In a flat scissor lift, the fixed ends of the links turn on pins, and each pin is held by a pair of lugs on a steel base plate.

Requirements for one lug:
- It holds a 15 mm pin, ground to 14.96, with its axis 17.5 from the plate's face, level with rollers of 35 that run on the same plate.
- Base plates are 9.5 or 6.35 thick and may be slotted; nothing may stick out behind them.
- 13 mm is free along the pin.
- Up to 11 kN along the plate and 2 kN square to it, at the pin.
- Links 28 wide turn beside it.
- Both lugs of a pair must line up so that the pin goes in by hand.
- Dry indoor use; 6400 a year.

The load pushes sideways at the pin, 17.5 above the plate, so the foot is what works hardest: 11 kN x 17.5 is 193 N m. A foot 28 wide in 12.7 plate has a section modulus of 1.66 cm³, which gives 116 MPa. That is a third of S355's yield and leaves room for the weld. The pin bears on the eye with 11000/(15 x 12.7) = 58 MPa.

Below the foot a tab 14 wide and 5.5 deep enters a slot in the base. It sets the lug's place for welding and stays inside even the 6.35 plate. The top ends 14 above the pin, with its corners rounded by 12, and is no wider than the links beside it.

Laser cutting gives the outline. The eye is reamed to 15 with a 0.5 lead-in, both lugs of a pair in one pass after welding, because welding would spoil their alignment. Zinc plating follows; at 0.008 a face it takes 0.016 of the pin's 0.04 play.

CAD program (OpenSCAD, mm):

```openscad
// Pivot lug. The origin is on the pin's axis, z runs along the pin, and the base plate's face is y = -17.5.

$fn = 96;

HEAVY = 12.7;
LEAD_IN = 0.5;
ROLLER_D = 35;
PIN_D = 15;
LUG_TAB = 14;

foot = -ROLLER_D / 2;
tab_depth = 5.5;
half_width = 14;
top = 14;
corner_r = 12;
eps = 0.01;


module outline() {
    hull() {
        for (side = [-1, 1])
            translate([side * (half_width - corner_r), top - corner_r])
                circle(corner_r);
        translate([-half_width, foot])
            square([2 * half_width, top - corner_r - foot]);
    }
    translate([-LUG_TAB / 2, foot - tab_depth])
        square([LUG_TAB, tab_depth + eps]);
}


// Reamed, with a lead-in.
module eye(d, t) {
    translate([0, 0, -eps])
        cylinder(h = t + 2 * eps, d = d);
    translate([0, 0, t - LEAD_IN])
        cylinder(h = LEAD_IN + eps, d1 = d, d2 = d + 2 * (LEAD_IN + eps));
}


module pivot_lug() {
    difference() {
        linear_extrude(HEAVY) outline();
        eye(PIN_D, HEAVY);
    }
}


pivot_lug();
```
